Each roller of a powered machine skate turns on a fixed axle between two chassis walls. The axle is pushed in from outside once the roller is in place, and must come out again for service.

Distances run outwards from the inner wall's inboard face:
- Inner wall from 0 to 20 mm, outer wall from 181 to 201 mm, both bored 40 H7.
- Two roller bearings of 40 mm bore, centred at 92 and 156 mm. They must slide on.
- A 10 mm steel lock plate lies on the outer wall, with a 20.5 mm hole bevelled to 30 mm on its outside. It is welded to the axle and stops it turning.
- Nothing may stick out inboard of the inner wall.
- Design load, travelling on an uneven floor: 61 kN at the inner bearing and 29 kN at the outer.
- Dry halls; 1,200 a year.

Bending decides the material. With the walls' middles as supports, the inner wall carries 39 kN, 82 mm from the first bearing. That is 3.2 kN·m, or about 510 MPa in a 40 mm bar. Plain structural steel would yield, so the axle is turned from hardened and tempered 42CrMo4, which yields at some 650 MPa.

The body is 39.97 mm in diameter, to slide through both bores and both bearings. It is 201 mm long and ends flush with the walls' outer faces. A 2 mm chamfer on the inner end leads it through the bearings.

At the outer end a spigot, 20 mm in diameter and 10 mm long, fits the lock plate's hole. The weld fills the bevel there, away from the ground bearing length. This steel can crack beside a weld, so it is preheated first.

The part in build123d (millimetres):

```python
"""Axle."""

from build123d import *

SIDE_X, SIDE_T = 361, 20
SIDE_FACE = SIDE_X + SIDE_T
INNER_X = 180
AXLE_D = 39.97
AXLE_SPIGOT = 20
FLAG_T = 10


def section(*points):
    """Half the section of a round piece, from (radius, height) corners; a third number breaks that corner."""
    corners = []
    for before, corner, after in zip(points[-1:] + points[:-1], points, points[1:] + points[:1]):
        here = Vector(*corner[:2])
        corners += [here + (Vector(*p[:2]) - here).normalized() * corner[2] for p in (before, after)] if corner[2:] else [here]
    return Plane.XZ * Face(Wire.make_polygon(corners))


AXLE_L = SIDE_FACE - INNER_X

with BuildPart() as axle:
    revolve(section((0, 0), (AXLE_D / 2, 0, 2), (AXLE_D / 2, AXLE_L, 0.5), (AXLE_SPIGOT / 2, AXLE_L), (AXLE_SPIGOT / 2, AXLE_L + FLAG_T, 1), (0, AXLE_L + FLAG_T)), Axis.Z)

result = axle.part
```
